- Drives one rod of a double-acting air slide in a 25 mm bore, up to 10 bar: 491 N pushing, 412 N pulling.
- Datum: a retaining disc's rear face, z = 0, rearward positive.
- Rod end: 6.96 mm pilot to z 2, M6 thread from z 4 to z 12.
- Carries a ring magnet 23 x 17 x 4 against the disc, not clamped; a split guide ring 25 x 22 x 4; and a seal 25 x 19 x 2.4.
- At the hardest return the parallel bore ends at z 17.6 and the end cap is at z 26.4. The seal must stay in the parallel bore.
- The rod is round, so the piston must be held from the rear, through the open bore, while a screw at the rod's far end is tightened.
- 3,000 per year.

Everything round the axis is turned from 6061-T6 bar, with pilot, thread and grooves in one chucking so that they run true. The body is 24.6 mm across and 21 long; the guide ring, not the metal, runs on the bore.

From the disc rearward comes a 16.8 mm spigot, 4.2 long, which leaves the 4 mm magnet 0.2 mm free so that clamping cannot crack it. The guide ring's groove starts at z = 6.5. The seal's groove runs from 14 to 17, just inside the parallel bore.

The M6 hole is blind. With its drill point it ends 3 mm short of the crown, so no air leaks along the thread. Two 4 mm holes in the crown, 14 apart, take a pin key that holds the piston. They are drilled in a jig.

CAD program (CadQuery, mm):

```python
"""Piston."""

import math
import cadquery as cq

SIDES = (-1, 1)
LEAD = 0.4  # lead-in of seats and holes
CORE = {3: 2.5, 4: 3.3, 5: 4.2, 6: 5, 8: 6.8, 9.728: 8.8, 16: 15}
DRILL_POINT = 118
M6 = 6
BORE_D = 25
ROD_THREAD = M6
PILOT_D = 7
PISTON_D, PISTON_L = BORE_D - 0.4, 21
PISTON_PILOT_L, PISTON_TAP_DEPTH, PISTON_DRILLED = 3, 14, 16.5
KEY_HOLE_D, KEY_HOLE_DEPTH, KEY_HOLE_PITCH = 4, 2.5, 14  # in the crown, for a pin key that holds the piston through the open bore
MAGNET_HOLE = 17
MAGNET_T = 4
SPIGOT_D, SPIGOT_L = MAGNET_HOLE - 0.2, MAGNET_T + 0.2
BAND_AT = 6.5
BAND_W = 4
BAND_ROOT = 22
BAND_GROOVE = BAND_W + 0.2
SEAL_AT = 14
SEAL_ROOT = 19
SEAL_GROOVE = 3


def point_length(d):
    return d / 2 / math.tan(math.radians(DRILL_POINT / 2))


def turned(points):
    """A round piece about z, through (diameter, z) points."""
    return (
        cq.Workplane("XZ")
        .polyline([(d / 2, z) for d, z in points])
        .close()
        .revolve(360, (0, 0, 0), (0, 1, 0))
    )


def stepped_hole(*steps, lead=LEAD, point=False):
    """What a hole of (diameter, depth) steps takes away below z = 0, with a lead-in at its mouth."""
    mouth = steps[0][0]
    outline, top = [(0, 0), (mouth + 2 * lead, 0)] if lead else [(0, 0)], lead
    for d, depth in steps:
        outline += [(d, -top), (d, -depth)]
        top = depth
    outline.append((0, -top - point * point_length(steps[-1][0])))
    return turned(outline)


piston = turned([
    (0, 0),
    (SPIGOT_D - 2 * LEAD, 0),
    (SPIGOT_D, LEAD),
    (SPIGOT_D, SPIGOT_L),
    (PISTON_D - 2 * LEAD, SPIGOT_L),
    (PISTON_D, SPIGOT_L + LEAD),
    (PISTON_D, BAND_AT),
    (BAND_ROOT, BAND_AT),
    (BAND_ROOT, BAND_AT + BAND_GROOVE),
    (PISTON_D, BAND_AT + BAND_GROOVE),
    (PISTON_D, SEAL_AT),
    (SEAL_ROOT, SEAL_AT),
    (SEAL_ROOT, SEAL_AT + SEAL_GROOVE),
    (PISTON_D, SEAL_AT + SEAL_GROOVE),
    (PISTON_D, PISTON_L - LEAD),
    (PISTON_D - 2 * LEAD, PISTON_L),
    (0, PISTON_L),
])

rod_hole = stepped_hole(
    (PILOT_D, PISTON_PILOT_L),
    (ROD_THREAD, PISTON_TAP_DEPTH),
    (CORE[ROD_THREAD], PISTON_DRILLED),
    point=True,
)
piston = piston.cut(rod_hole.rotate((0, 0, 0), (1, 0, 0), 180))

key_hole = stepped_hole((KEY_HOLE_D, KEY_HOLE_DEPTH), lead=0, point=True)
for side in SIDES:
    piston = piston.cut(key_hole.translate((0, side * KEY_HOLE_PITCH / 2, PISTON_L)))

result = piston
```
